- One of four uprights in a hidden frame that carries the arms and tray of a serving figure.
- Heights are from the floor. The posts stand in a square, 180 mm between axes.
- Below: a steel foot plate 30 mm wide, its top at 112.
- Cross rails, 20 mm high, meet it on two adjoining sides with their centres at 540, and on one side at 961.
- Its top is level with the upper rails, at 971; the beam for the arms lies on them.
- A body shell is lowered over the frame; the edge of its opening passes 19 mm from the post's axis.
- Tray and arms bend the frame with 55 N m. A shove at 987 can reach 150 N.
- Dry, indoors. 240 a year.

The steady load is small: 55 N m over 180 mm is about 305 N on a pair of posts, half of it on each. The shove decides. Shared by four posts it is 37.5 N each, and over the lower bay of 428 mm, held at both ends, it bends a post with 8 N m.

Square tube, 20 x 20 x 1.5 in S235, has a section modulus of about 610 mm³, so the stress is 13 MPa. The posts' own bending moves the top by about 0.4 mm.

Square tube also gives the rails flat faces to butt against, and at 20 mm it is flush with them. From its axis to its face is 10 mm, which leaves 9 to the shell's opening.

It is stock tube sawn square to 859 mm, with no holes. The rails and the foot are welded on, and the frame is coated whole.

The model, in CadQuery:

```python
"""Mast post. Its axis is z, and z = 0 is its lower end, 112 above the floor."""

import cadquery as cq

SHOULDER_Z = 987
CHASSIS_Z = 100
CHASSIS_T = 4
CHASSIS_TOP = CHASSIS_Z + CHASSIS_T
POST = 20
POST_WALL = 1.5
FOOT_T = 8
BAR = 31.75
MAST_LOW = CHASSIS_TOP + FOOT_T
MAST_TOP = SHOULDER_Z - BAR / 2
size = POST
wall = POST_WALL
length = MAST_TOP - MAST_LOW

bore = (
    cq.Workplane("XY")
    .rect(size - 2 * wall, size - 2 * wall)
    .extrude(length)
    .edges("|Z")
    .fillet(0.5)
)

tube = (
    cq.Workplane("XY")
    .rect(size, size)
    .extrude(length)
    .edges("|Z")
    .fillet(wall + 0.5)
    .cut(bore)
)

result = tube
```
